Each rear suspension arm of a robot cart pivots on two 5 mm lugs that need a short cross piece to stand on, 200 a year. With y measured outward from the cart's middle, the piece starts at y 93, in line with the outer face of a battery tray's side; a 25 mm upright tube supports it from below at y 93 to 118, and a 25 mm square sill butts against its front face at y 187.5 to 212.5. The lugs are welded to its rear face at y 125 to 130 and 206 to 211, with the pivot 30.6 mm behind that face, and in a skid each carries up to 2 kN fore and aft and 1.9 kN up or down, in opposite directions.

The pivot stands off the piece, so the lugs twist it as well as bend it. A closed section suits that far better than an angle or a channel, and 25 x 25 x 2 tube also meets the upright and the sill face to face.

The twist between the lugs is 1.9 kN x 43 mm = 82 N m. Over the tube's enclosed 23 x 23 mm and its 2 mm wall, that is 39 MPa in shear. Fore and aft, the inner lug lies 22 mm from the upright's axis and bends the tube by about 38 N m, or 31 MPa. S355 bears both with a wide margin.

The length is 119.5 mm, from the tray's side to the outer face of the sill, so the outer lug still lands fully on the tube. It is a plain square saw cut with no holes. The ends stay open for coating.

The part in CadQuery (millimetres):

```python
"""Outrigger. It lies along z, outward from its inner end: z = 0 is at y 93 on the cart."""

import cadquery as cq

TUBE, TUBE_WALL, TUBE_R = 25, 2, 3
FRAME_Y = 200
TRAY_W = 186

length = FRAME_Y + (TUBE - TRAY_W) / 2
w = TUBE
h = TUBE
wall = TUBE_WALL
r = TUBE_R

bore = (
    cq.Workplane("XY")
    .rect(w - 2 * wall, h - 2 * wall)
    .extrude(length)
    .edges("|Z")
    .fillet(r - wall)
)

result = (
    cq.Workplane("XY")
    .rect(w, h)
    .extrude(length)
    .edges("|Z")
    .fillet(r)
    .cut(bore)
)
```
